An oven door hangs on two hinges at the right front corner of a cabinet made of 1 mm sheet. Behind each hinge this part takes the screws and passes their load into the corner.

Datum: the inner faces of the front and right sheets, at the height of the hinge's middle.

- Two M5 x 12 screws enter through the right side, 14 mm behind the front sheet's inner face and 15 mm above and below the middle. Hinge leaf and sheets take up 6 mm of their length.
- The cabinet's top or bottom flange starts to bend 57 mm from the middle, and the part must reach it.
- Free room: 44 mm inward, to the chamber's insulation; 30 mm back, to the floor's upstand. At the lower hinge the nut of a cabinet foot stands in this room, 29 mm inward and from 10 mm back.
- Load: a 10 kg door (estimate), open, with 60 N on its far edge, gives (98 x 257 + 60 x 506) / 359.5 = 155 N sideways at each hinge. The 158 N of weight may all rest on one.
- The same part must serve top and bottom. 2,000 a year.

An M5 thread has a pitch of 0.8 mm, so 1 mm sheet would hold little more than one turn. This angle is 5 mm S235 and gives six. It is cut by laser, bent, drilled, tapped, and welded into the cabinet before coating.

One leg carries the threads and the other lies against the front sheet. The hinge's load thus goes into both sheets of the corner and doesn't bend one of them alone. The threaded leg is 28 mm deep, since the floor's upstand leaves 30; the other leg is as long.

The inside bend radius equals the thickness, 5 mm, so the outside one is 10. The screw holes start 11.5 mm from the corner and are on flat metal. They begin less than 2 mm past the bend, though, and bending would pull them out of round, so they are drilled, 4.2 mm, after it and not cut by the laser.

The length is 114 mm, or 57 each way from the hinge's middle. One end always reaches the bend of the cabinet's flange, where it is welded, and since the part is symmetrical it fits top and bottom.

The part in build123d (millimetres):

```python
"""Hinge angle. Takes a hinge's screws in the front frame's corner; its end is welded to the frame's top or bottom flange."""

from build123d import *

SKIN = 1
BEND_R = 1
DOOR_BACK = -30
HINGE_ANGLE_L, HINGE_ANGLE_LEG = 114, 28
HINGE_Y = DOOR_BACK / 2
HINGE_SCREW_Y, SCREW_PAIR = 30, (-15, 15)
BACKING_T = 5
X, Y, Z = (1, 0, 0), (0, 1, 0), (0, 0, 1)
CUT, MIDDLE = Mode.SUBTRACT, [(0, 0)]


def prism(sketch, axis, start, end, mode=Mode.ADD):
    plane = {X: Plane.YZ.offset(start), Y: Plane.XZ.offset(-start), Z: Plane.XY.offset(start)}[axis]
    extrude(plane * sketch, amount=end - start, dir=axis, mode=mode)


def rounds(axis, start, end, d, places=MIDDLE, mode=Mode.ADD):
    with BuildSketch() as sketch:
        with Locations(*places):
            Circle(d / 2)
    prism(sketch.sketch, axis, start, end, mode)


def holes(axis, start, end, d, places=MIDDLE):
    rounds(axis, start, end, d, places, CUT)


def fold(axis, start, end, t, *corners, r=BEND_R):
    """Bent sheet. The corners lie on one face, with the metal on their left; a third value is that bend's own inner radius."""
    face = [Vector(c[:2]) for c in corners]
    ways = [(b - a).normalized() for a, b in zip(face, face[1:])]
    lefts = [Vector(-w.Y, w.X) for w in ways]
    other = [p + (a + b) * (t / (1 + a.dot(b))) for p, a, b in zip(face, lefts[:1] + lefts, lefts + lefts[-1:])]
    with BuildSketch() as section:
        Polygon(*face, *other[::-1], align=None)
        for k in range(1, len(face) - 1):
            radius = corners[k][2] if len(corners[k]) > 2 else r
            inner, outer = (other[k], face[k]) if ways[k - 1].cross(ways[k]).Z > 0 else (face[k], other[k])
            fillet(section.vertices().sort_by_distance(inner)[0], radius)
            fillet(section.vertices().sort_by_distance(outer)[0], radius + t)
    prism(section.sketch, axis, start, end)


with BuildPart() as angle:
    fold(Z, -HINGE_ANGLE_L / 2, HINGE_ANGLE_L / 2, BACKING_T, (-HINGE_ANGLE_LEG, 0), (0, 0), (0, HINGE_ANGLE_LEG), r=BACKING_T)
    holes(X, -BACKING_T, 0, 5, [(HINGE_Y + HINGE_SCREW_Y - SKIN, z) for z in SCREW_PAIR])  # tapped M5

result = angle.part
```
